- Connects each end of a cross tie to one of two swinging steel links.
- The tie is a 30 mm square aluminium slot profile. Its central core is tapped M8, 22 mm deep.
- The link carries a flat pad, 12.7 mm thick, with M8 threads 35 mm above and below the tie's axis. The pad's face is square to the tie and has no recess.
- The pad screws are M8 × 25 with 16 mm washers, and go in from the tie's side.
- The tie braces the links sideways and carries under 1 kg of fittings, plus hoses.
- Quantity: 10 a year. The tie must come out without taking off the links.

The pad is flat and the tie has only one central thread, so the joint is a plate with one screw into the tie and two into the link. The tie screw's head is countersunk, since anything proud would hold the plate off the pad.

The plate is 96 × 40 mm, laser-cut from 6061-T6. Its ears put the pad screws 35 mm from the axis; their washers clear the 30 mm profile by 12 mm, so the tie comes out from its own side.

At 12.7 mm thick, the countersink takes about 4.5 mm and leaves 8 mm of straight hole under the head. An M8 × 30 tie screw then enters 17 mm of the 22 mm thread, and the pad screws enter about 11 mm. All three holes are 9 mm. The plate is left bare.

CAD program (OpenSCAD, mm):

```openscad
// Tie plate.

$fn = 96;

HEAVY = 12.7;
CLEAR_8 = 9;
SINK_8 = 17.92;  // ISO 10642 heads
CROSSBAR_CELL = 40;
TIE_EARS = 35;
END_PLATE_T = HEAVY;
END_MARGIN = 13;
TIE_CORES = [0];

w = CROSSBAR_CELL;
h = 2 * (TIE_EARS + END_MARGIN);
thickness = END_PLATE_T;
r = 3;
eps = 0.01;

// Holes through a flat piece, from its top face.
module through(d, points, thickness, sink = 0) {
    for (p = points) translate(p) {
        translate([0, 0, -eps])
            cylinder(d = d, h = thickness + 2 * eps);
        if (sink > 0) {
            depth = (sink - d) / 2;
            translate([0, 0, thickness - depth])
                cylinder(r1 = d / 2, r2 = sink / 2 + eps, h = depth + eps);
        }
    }
}

module end_plate_holes(cores, ears) {
    through(CLEAR_8, [for (y = cores) [0, y, 0]], END_PLATE_T, SINK_8);
    through(CLEAR_8, [for (y = [-ears, ears]) [0, y, 0]], END_PLATE_T);
}

difference() {
    linear_extrude(height = thickness)
        offset(r = r)
            square([w - 2 * r, h - 2 * r], center = true);
    end_plate_holes(TIE_CORES, TIE_EARS);
}
```
